- Top shell of a classroom robot, taken off by pupils without tools.
- Datum: middle of the body's underside, front toward −y, z up, mm.
- The body's rim is 68 x 74 outside, corners chamfered 5, and ends at z 43.5. Beads 0.8 proud stand on both sides at y ±6, z 40.8. The visible seam is at z 38.5. In front, back to y −32.8, the body is cut down to that height, and the head's posts beside the eye panel land on it there.
- Eye panel: 50 wide, 2.4 thick, dovetailed edges, front at y −37, top at z 66.5, slid in from below. Two collars on its back end at y −30 and bear on the ranger's board; the ranger's cans, 16 across, stand through them.
- Ranger board behind it: 45 x 20 x 1.6, front face y −30, centre z 53. It must stay in when the head is off.
- Touch boards, 11 x 15 x 1.2, flat inside each side wall from z 43.7.
- Mini-USB plug, grip 10.6 x 8.5, enters the back at x 0, z 48.75.
- Ten wires need strain relief.
- Load: 50 N on the roof's edge. Storage to 50 °C.
- 200 a year.

The head has to pass outside the body's rim, so I widen it into a band 2.5 mm proud, which leaves a 2.3 mm wall outside the rim. It is PETG for the hot vans, printed roof down, and the band grows out at 45°.

A push on the roof should not reach the snap beads. Ribs beside the touch boards and two more at the back end at z 43.5 and land on the body's rim.

The ranger is held without screws. Two fingers from the roof hook 0.8 mm under its board, and webs 3.6 mm thick stand behind it to take a push on the eyes. The touch boards are taped between their ribs and sense through the wall. A bridge under the roof takes a cable tie for the leads. The USB opening is 12 x 9 mm, which clears the largest grip by 0.25 mm a side or more.

The part in CadQuery (millimetres):

```python
"""Head."""

import math
import cadquery as cq

PLAY = 0.2
LEAD_IN = 0.4  # lead-ins beside the touch boards; also the flats on beads and catches, and the tie's slack
WIDTH, DEPTH, HEIGHT = 68, 74, 71.5
CORNER, CORNER_R = 5, 2  # upright chamfers and their blends
WALL = 1.6
SEAM = 38.5  # the head's lower edge
CROWN_SIDE, CROWN_FRONT = 4.5, 3  # chamfers round the roof
BAND, BAND_LOW, BAND_HIGH = 2.5, 40.5, 60.5  # the head's band: how proud, from, to
BAND_FOOT, BAND_FLARE = 1.5, 1  # what is left of it at the seam; its bevel beside the face
LIP = 5  # the torso reaches so far into the head
BEAD, BEAD_Z, BEAD_CATCH = 0.8, 40.8, 10  # snap beads on the lip; squeezing the torso frees the head
BEAD_LONG, BEAD_PITCH = 4, 12  # two on each side, short enough for their flat ledges to print
STOP_X = 20  # ribs at the back of the head that land on the lip
RIB, WEB = 1.2, 3.6  # ribs and seats inside; webs that take a push on the eyes
BARB, BARB_CATCH = 0.8, 10  # catches under the ranger; slope of their ledges
FRONT, INSIDE_Y = -DEPTH / 2, DEPTH / 2 - WALL
PANEL_W, PANEL_T = 50, 2.4
PANEL_HIGH = 66.5
PANEL_LAND, DOVETAIL = 0.6, 1.4  # the eye panel's edges run in dovetail grooves
POST_BACK = FRONT + PANEL_T + PLAY + RIB  # back of the posts that hold those grooves
EYE_Z = 53
EYE_PROUD = 5
PCB = 1.6
PLATE_Z = 27.6
PLATE_T = 2
STAND_H = 3
SHIELD_Z = PLATE_Z + PLATE_T + STAND_H
SHIELD_TOP = SHIELD_Z + PCB
BAR_H = 2.5
SOCKET_H = 8.5
NANO_Z = SHIELD_TOP + SOCKET_H + BAR_H
USB_H = 3.9
PORT_W, PORT_H, PORT_CORNER = 12, 9, 0.5  # clears a mini-B plug's largest grip, 10.6 x 8.5
RANGER_W = 45
RANGER_H = 20
CAN_H = 12
RANGER_Y = FRONT - EYE_PROUD + CAN_H
TOUCH_W, TOUCH_H, TOUCH_T = 11, 15, 1.2
TOUCH_X = WIDTH / 2
FINGER_X, FINGER_W, FINGER_T = 17.7, 4, 2  # the two catches under the ranger
TIE_W = 2.5
DECK_L, DECK_LOW, DECK_TOP = 11, 4.6, 6.4  # the bridge under the roof, to which the leads are tied
HEAD_DECK = cq.Plane((0, 10, HEIGHT), (0, 1, 0), (0, 0, -1)).location


def block(xs, ys, zs):
    """A box between two values on each axis."""
    spans = (xs, ys, zs)
    middle = tuple(sum(s) / 2 for s in spans)
    return cq.Workplane("XY", origin=middle).box(*(abs(s[1] - s[0]) for s in spans))


def about(middle, size):
    return middle - size / 2, middle + size / 2


def facing(y):
    """The x-z plane at y; it extrudes toward the front."""
    return cq.Workplane("XZ", origin=(0, y, 0))


def outline(grow, z):
    """The shell's plan, grown outward."""
    plan = (
        cq.Sketch()
        .rect(WIDTH + 2 * grow, DEPTH + 2 * grow)
        .vertices()
        .chamfer(CORNER + grow * (2 - math.sqrt(2)))
        .reset()
        .vertices()
        .fillet(CORNER_R + grow)
        .reset()
    )
    return plan.moved(cq.Location(cq.Vector(0, 0, z)))


def gable(plane, half, start, end, across, along):
    """A long prism between two heights, chamfered on both sides at the first."""
    knee = start + math.copysign(along, end - start)
    side = [(half - across, start), (half, knee), (half, end)]
    points = side + [(-u, v) for u, v in reversed(side)]
    return cq.Workplane(plane).polyline(points).close().extrude(DEPTH, both=True)


def panel_section(grow, z):
    """The eye panel's section; grown, that of its grooves."""
    half = PANEL_W / 2 + grow
    mouth = [(half + BAND_FLARE, FRONT - BAND)] if grow else []
    side = [*mouth, (half, FRONT), (half, FRONT + PANEL_LAND - grow / 2),
            (half + DOVETAIL, FRONT + PANEL_LAND + DOVETAIL - grow / 2), (half + DOVETAIL, FRONT + PANEL_T + grow)]
    points = side + [(-x, y) for x, y in reversed(side)]
    return cq.Workplane("XY", origin=(0, 0, z)).polyline(points).close()


def beads(grow):
    """The four snap beads on the lip, with a ramp above and a nearly flat ledge below; grown, their grooves in the head."""
    root, tip, ledge = WIDTH / 2 - PLAY, WIDTH / 2 + BEAD + grow, BEAD_Z - grow / 2
    crest = BEAD_Z + LEAD_IN + grow
    section = [(root, ledge - (tip - root) * math.tan(math.radians(BEAD_CATCH))), (tip, ledge), (tip, crest), (root, crest + 2 * (tip - root))]
    bead = facing(BEAD_PITCH / 2).polyline(section).close().extrude(BEAD_LONG / 2 + 2 * grow, both=True)
    return bead.mirror("XZ", union=True).mirror("YZ", union=True)


def tie_deck(place):
    """A bridge under the roof: the wires cross it along its own x, which is the head's y, and their tie passes between it and the roof."""
    deck = block(about(0, TIE_W + 2 * (LEAD_IN + WALL)), about(0, DECK_L), (WALL, DECK_TOP)).cut(
        block(about(0, TIE_W + 2 * LEAD_IN), about(0, DECK_L), (WALL, DECK_LOW))
    )
    return cq.Workplane(obj=deck.val().moved(place))


rim, roof, slot_top = SEAM + LIP, HEIGHT - WALL, PANEL_HIGH + 2 * PLAY
behind, catch = RANGER_Y + PCB + PLAY, EYE_Z - RANGER_H / 2
touch_rib, touch_half = TOUCH_X - TOUCH_T - PLAY - RIB, TOUCH_W / 2 + PLAY

band = (
    cq.Workplane("XY")
    .placeSketch(outline(BAND_FOOT, SEAM), outline(BAND, BAND_LOW), outline(BAND, BAND_HIGH), outline(0, BAND_HIGH + BAND))
    .loft(ruled=True)
)
skin = (
    cq.Workplane("XY")
    .placeSketch(outline(0, SEAM))
    .extrude(HEIGHT - SEAM)
    .intersect(gable("XZ", WIDTH / 2 + CROWN_SIDE, HEIGHT, 0, 2 * CROWN_SIDE, 2 * CROWN_SIDE))
    .intersect(gable("YZ", DEPTH / 2 + CROWN_FRONT, HEIGHT, 0, 2 * CROWN_FRONT, 2 * CROWN_FRONT))
    .union(band)
)

lap = WALL * (math.sqrt(2) - 1)
room = (
    cq.Workplane("XY")
    .placeSketch(outline(PLAY, SEAM), outline(PLAY, BAND_HIGH), outline(-WALL, BAND_HIGH + WALL + PLAY), outline(-WALL, roof))
    .loft(ruled=True)
    .intersect(gable("XZ", WIDTH / 2 + CROWN_SIDE - lap, roof, 0, 2 * CROWN_SIDE, 2 * CROWN_SIDE))
    .intersect(gable("YZ", DEPTH / 2 + CROWN_FRONT - lap, roof, 0, 2 * CROWN_FRONT, 2 * CROWN_FRONT))
)

ribs = block(about(0, WIDTH + BAND), (FRONT - BAND / 2, POST_BACK), (SEAM, HEIGHT))  # posts for the eye panel
for s in (1, -1):
    wall = s * (WIDTH / 2 + BAND / 2)
    # Web behind the ranger's board, ribs beside a touch board, stop on the torso's lip
    ribs = ribs.union(block((s * (RANGER_W / 2 - 2), wall), (behind, behind + WEB), (rim + 2, HEIGHT)))
    for t in (1, -1):
        edge = t * (TOUCH_W / 2 + PLAY)
        ribs = ribs.union(block((s * touch_rib, wall), (edge, edge + t * 2 * RIB), (rim, HEIGHT)))
    ribs = ribs.union(block(about(s * STOP_X, RIB), (INSIDE_Y, DEPTH / 2 + BAND / 2), (rim, HEIGHT)))
ribs = ribs.intersect(skin)

head = (
    skin.cut(room)
    .union(ribs)
    .cut(panel_section(PLAY, SEAM).extrude(slot_top - SEAM))
    .cut(block(about(0, PANEL_W - 1), (FRONT, POST_BACK), (SEAM, slot_top)))
)

# Lead-ins: a touch board goes straight onto its tape from inside
lead_in = (
    cq.Workplane("XY", origin=(0, 0, rim))
    .polyline([(touch_rib, -touch_half - LEAD_IN), (touch_rib + LEAD_IN, -touch_half),
               (touch_rib + LEAD_IN, touch_half), (touch_rib, touch_half + LEAD_IN)])
    .close()
    .extrude(TOUCH_H + 2 * PLAY)
)
head = head.cut(lead_in).cut(lead_in.mirror("YZ"))
head = head.cut(beads(PLAY)).union(tie_deck(HEAD_DECK))

# Two fingers from the roof hook under the ranger, so that the eyes stay in when the head is off
nose, tip = behind - PLAY - BARB, catch - 4 * BARB
crest = catch - (behind - nose) * math.tan(math.radians(BARB_CATCH))
for s in (1, -1):
    finger = (
        cq.Workplane("YZ", origin=(s * FINGER_X, 0, 0))
        .polyline([(behind, roof), (behind, catch), (nose, crest), (nose, crest - LEAD_IN), (behind + PLAY, tip),
                   (behind + FINGER_T, tip), (behind + FINGER_T, roof)])
        .close()
        .extrude(FINGER_W / 2, both=True)
    )
    head = head.union(finger)

port = (
    facing(DEPTH / 2 + BAND)
    .center(0, NANO_Z + PCB + USB_H / 2)
    .rect(PORT_W, PORT_H)
    .extrude(BAND)
    .edges("|Y")
    .chamfer(PORT_CORNER)
)
head = head.cut(port)

result = head
```
